A chip conveyor's belt is tensioned by pushing the bearings of its head shaft along rails, with one screw on each side. This part holds the screw.

- Two steel rails, 40 mm wide and 8 mm thick, lie one above the other with their outer faces 109 mm apart. They end flush, 149.5 mm behind the shaft's axis at its middle setting. The part joins these ends.
- The hood's wall runs along the rails' inner edges; nothing may pass it.
- An M12 push screw runs parallel to the rails, midway between them and in the middle of their width. Its lock nut, 10.8 mm high, bears on the part's rear face.
- The screw is adjusted 25 mm each way. At least 51 mm stays free between the rail ends and its head, for part and nut.
- In a jam one screw pushes back with 2 kN, away from the rails.
- Emulsion splashes it.
- 400 a year.

The part is a short beam across two rail ends, with a thread in its middle that is pushed away from the rails. Flat bar of 40 x 12 mm in S235 already has the rails' width, so a saw cut to 109 mm and one tapped hole finish it. It welds readily to the steel rails, and at 109 mm it covers the full end of both.

The 12 mm thickness gives the M12 thread one diameter of engagement. It also carries the bending: 2,000 N in the middle of a 101 mm span makes 50,500 N mm. Beside the hole 28 mm of width is left, so the section is 28 x 12²/6 = 672 mm³ and the stress 75 MPa, against a yield of 235.

Plate and lock nut take up 23 of the 51 mm before the screw's head. The plate is painted with the casing, with its thread masked.

The part in build123d (millimetres):

```python
"""Screw plate. Origin: on the screw's axis, at the rail ends; +y points away from the rails, z from rail to rail."""

from build123d import *

RAIL_W = 40
RAIL_T = 8
GROOVE_SPAN = 76
GUIDE_H = 8
GUIDE_SPAN = GROOVE_SPAN + 1
RAIL_Z = GUIDE_SPAN / 2 + GUIDE_H + RAIL_T / 2  # from the shaft's axis
TAKE_UP_H = 2 * RAIL_Z + RAIL_T
SCREW_PLATE_T = 12
FROM_END = (Align.CENTER, Align.MIN, Align.CENTER)

with BuildPart() as part:
    Box(RAIL_W, SCREW_PLATE_T, TAKE_UP_H, align=FROM_END)
    with Locations(Plane.XZ):
        Hole(12 / 2)  # M12

result = part.part
```
